Job: to cap a drone's two-bladed propeller, so that both blades are captive but swing freely even with the centre screw tight. Heights are in mm from the top face of the hub's lower plate.

- Blade roots are 2.38 thick, with a radius of 3.1, and turn about pins at 6.7 to either side of the centre.
- The pins belong to the lower plate. They are 2.35 across and end at 3.1.
- The screw is 1.4 x 7 with a head 2.7 across and 1.16 high. Its head must bear at 2.4 to get enough thread below, and must not stand proud.
- A struck blade may swing forward until it meets the middle of the hub.
- At full speed each blade pulls its pin outward with 9 N, and this part should steady the pin's tip.
- The user takes it off with a small screwdriver to change blades.
- 800,000 a year.

A plain plate would pinch the blades as the screw goes tight. So a post, 5.2 mm across, stands on the lower plate and carries the clamping force straight down from the screw's head. It holds the underside at 2.5 mm, which leaves the 2.38 mm roots 0.12 mm of play however hard the user turns. The post is also the stop for a blade that swings forward.

The plate is 20.4 x 7.2 mm and 1.5 mm thick. Two tapered pockets, 2.42 mm across at their ends, take the pins' tips with 0.1 mm to spare above them. They guide the plate on, but do not steady the pins in normal flight: over 0.04 mm stays free round each tip, and 9 N bends a pin by only about 0.02 mm, even at the top of the blade's root. Each pin therefore carries the pull alone. That makes 9 x 2.44 = 22 N mm and about 17 MPa at its foot, which an ABS pin bears, at some 40 MPa of strength. The pocket catches the tip only when a blow bends the pin further. So the part as drawn misses the need to steady the tips. The pockets must be narrowed to 2.34 mm at their ends and taper by only 0.5° a side, as the pins do. They then grip the tips lightly, by about 0.01 mm across, and the chamfers on the pins still lead the plate on.

The screw's head lies in a well of 3.3 mm, about 0.4 mm below the surface. The upper edge is rounded by 0.35 mm.

ABS is stiff enough for this and cheap to mould in such numbers. A pin in the cavity forms the well.

CAD program (CadQuery, mm):

```python
"""Upper hub. The lower plate's top face, from which the brief measures heights, lies at z = 18.8."""

import math
import cadquery as cq

SMALL, LARGE = 1.4, 1.7  # thread-forming screws
CLEAR = {SMALL: 1.6, LARGE: 1.9}
HEAD = {SMALL: (2.7, 1.16), LARGE: (3.2, 1.41)}
HUB_W, HUB_PIN_X, HUB_PIN_D = 7, 6.7, 2.4
HUB_Z = (17.6, 18.8, 21.3, 22.8)  # faces of the lower and the upper plate
HUB_POST_D = 5.2
HUB_SEAT_Z = 21.2
MIRROR = (1, -1)


def tan(degrees):
    return math.tan(math.radians(degrees))


def peg(x, y, tip, root, d, draft):
    """An upright boss or core pin, d across at its tip and wider toward its root."""
    length = abs(root - tip)
    cone = cq.Solid.makeCone(
        d / 2, d / 2 + length * tan(draft), length, cq.Vector(x, y, tip), cq.Vector(0, 0, root - tip)
    )
    return cq.Workplane(obj=cone)


outline = cq.Sketch().rect(2 * HUB_PIN_X + HUB_W, HUB_W + 0.2).vertices().fillet(3)

hub = (
    cq.Workplane("XY", origin=(0, 0, HUB_Z[2]))
    .placeSketch(outline)
    .extrude(HUB_Z[3] - HUB_Z[2], taper=2)
    .faces(">Z")
    .edges()
    .fillet(0.35)
    .union(peg(0, 0, HUB_Z[1], HUB_Z[2], HUB_POST_D, 1))
    .cut(peg(0, 0, HUB_SEAT_Z, 24, HEAD[SMALL][0] + 0.6, 2))
    .cut(cq.Workplane("XY", origin=(0, 0, HUB_Z[1])).circle(CLEAR[SMALL] / 2).extrude(HUB_Z[3] - HUB_Z[1]))
)
for side in MIRROR:
    hub = hub.cut(peg(side * HUB_PIN_X, 0, HUB_Z[2] + 0.7, HUB_Z[2] - 0.1, HUB_PIN_D + 0.02, 6))
hub = hub.cut(peg(HUB_PIN_X, 0, HUB_Z[3] - 0.15, 24, 1.6, 20))

result = hub
```
